- The fixed pin on which a two-wheel rocker swings ±10° inside a track beam.
- Datum: middle of the beam. Two 6 mm plates, reamed 17 mm, stand from 62 to 68 on either side.
- The rocker's two bronze bushes, 17.06 bore, run from 39.5 to 61.5 each side.
- On the inboard plate sits a 6 mm keeper with a 17.4 mm hole, flattened 6.2 mm from the axis, to stop rotation.
- Grease has to reach the space between the bushes from the outboard end.
- Worst load: 3.24 kN from the rocker, half at each bush.
- The pin must come out for service; mud outside.
- Room: 100 mm each way from the middle.
- Yearly need: 1,200.

Because the bushes swing on it under load, the pin is C45, turned to 16.97 mm. From bush centre to plate centre is 14.5 mm, so the bending moment is 1620 × 14.5 = 23 N m. At the section weakened by the grease bore that is 50 MPa.

A flat 6 mm from the axis, on the inboard end, fits the keeper with 0.2 mm to spare. Circlip grooves hold the pin endways: one outside the outboard plate, the other outside the keeper, each with 0.5 mm of play. The pin can be drawn outward once the inboard ring is off.

A 7 mm bore runs 58 mm in from the outboard end, with an M8 × 1 thread for a flush nipple. A 3 mm cross hole leaves it 36 mm from the middle, just inside the bush, so the grease has to go out past the bearing surfaces. One-millimetre chamfers lead the pin in.

The model, in CadQuery:

```python
"""Pivot pin."""

import cadquery as cq

PLATE = 6
PIN_D = 17
PIN_PLAY = 0.03
PIN_LEAD_IN = 1
PIN_HALF = 90
CLIP_17 = (16.2, 1, 1.1)
END_PLAY = 0.5  # at each face of a welded and coated plate
NIPPLE_D = 8
NIPPLE_PITCH = 1
NIPPLE_TAP = 10
GREASE_DEEP = 58
GREASE_D = 3
GREASE_Z = 36
PIVOT_FLAT = 6
BEAM_HALF = 68


def pin(half, grip, keeper=0):
    """A plain pin with a circlip groove outside each end of what it grips."""
    d, (floor, _, width), low = PIN_D - PIN_PLAY, CLIP_17, -grip - keeper
    body = cq.Workplane("XY").circle(d / 2).extrude(half, both=True).faces("<Z or >Z").edges().chamfer(PIN_LEAD_IN)
    for z in (low - width, grip):
        body = body.cut(cq.Workplane("XY", origin=(0, 0, z)).circle(PIN_D).circle(floor / 2).extrude(width))
    return body


PIVOT_FLAT_END = END_PLAY - BEAM_HALF

pivot = pin(PIN_HALF, BEAM_HALF + END_PLAY, PLATE)

# at the inner end, for the keeper
pivot = pivot.cut(
    cq.Workplane("XY", origin=(PIVOT_FLAT, 0, PIVOT_FLAT_END))
    .box(PIN_D, PIN_D, PIN_HALF, centered=(False, True, False))
    .translate((0, 0, -PIN_HALF))
)

# the grease way
pivot = (
    pivot.faces(">Z")
    .workplane(origin=(0, 0, PIN_HALF))
    .cboreHole(NIPPLE_D - NIPPLE_PITCH, NIPPLE_D, NIPPLE_TAP, GREASE_DEEP)
)
pivot = pivot.cut(cq.Workplane("YZ").center(0, GREASE_Z).circle(GREASE_D / 2).extrude(PIN_D))

result = pivot
```
